This cover closes the hollow foot of a robot arm from below and carries the arm's supply socket. The foot has a round recess, Ø122 mm and 5 mm deep, round a Ø108 mm cavity, with four M3 threads 8 mm deep on a Ø114 mm circle at 25°, 115°, 205° and 295°. The socket has an M22 neck 14 mm long with a 4 mm nut, sits on the centre and points down; a stick-on cable mount, 19 mm square, needs a flat place on the inner side. Nothing but the socket may stand below the foot's sole, which rests on a machined face, and the load is the pull of a hand on the plug. The yearly need is 100.

A flat disc does the whole job, so it is laser cut from 2 mm 6061-T6 sheet, tumbled and anodised. Its diameter of 121 mm leaves 0.5 mm all round in the recess. The disc rests on the ledge between the cavity and the recess wall.

The thickness follows from the 5 mm recess. With 2 mm of plate, 3 mm remain below it, and the 1.65 mm heads of M3 button screws stay above the sole. An M3 × 8 screw then has 6 mm in its thread, two diameters.

The centre hole is 22.5 mm for the M22 neck, which leaves ample length for the nut. Four Ø3.4 mm holes match the foot's threads. They are cut in the same laser pass as the outline, so the part needs no drilling and no bend.

The model, in CadQuery:

```python
"""Foot plate. It closes the foot and carries the arm's socket"""

import cadquery as cq

FOOT_RECESS_R = 61
FOOT_SCREW_R = 57
FOOT_PLATE = 2
PANEL_HOLE = 22.5
CLEAR = {2: 2.4, 2.5: 2.9, 3: 3.4, 4: 4.5, 5: 5.5, 6: 6.6, 8: 9}

FOOT_SCREW_ANGLES = (25, 115, 205, 295)

result = (
    cq.Workplane("XY")
    .circle(FOOT_RECESS_R - 0.5)
    .circle(PANEL_HOLE / 2)
    .extrude(FOOT_PLATE)
    .copyWorkplane(cq.Workplane("XY", origin=(0, 0, FOOT_PLATE)))
    .polarArray(FOOT_SCREW_R, FOOT_SCREW_ANGLES[0], 360, len(FOOT_SCREW_ANGLES))
    .hole(CLEAR[3], FOOT_PLATE)
)
```
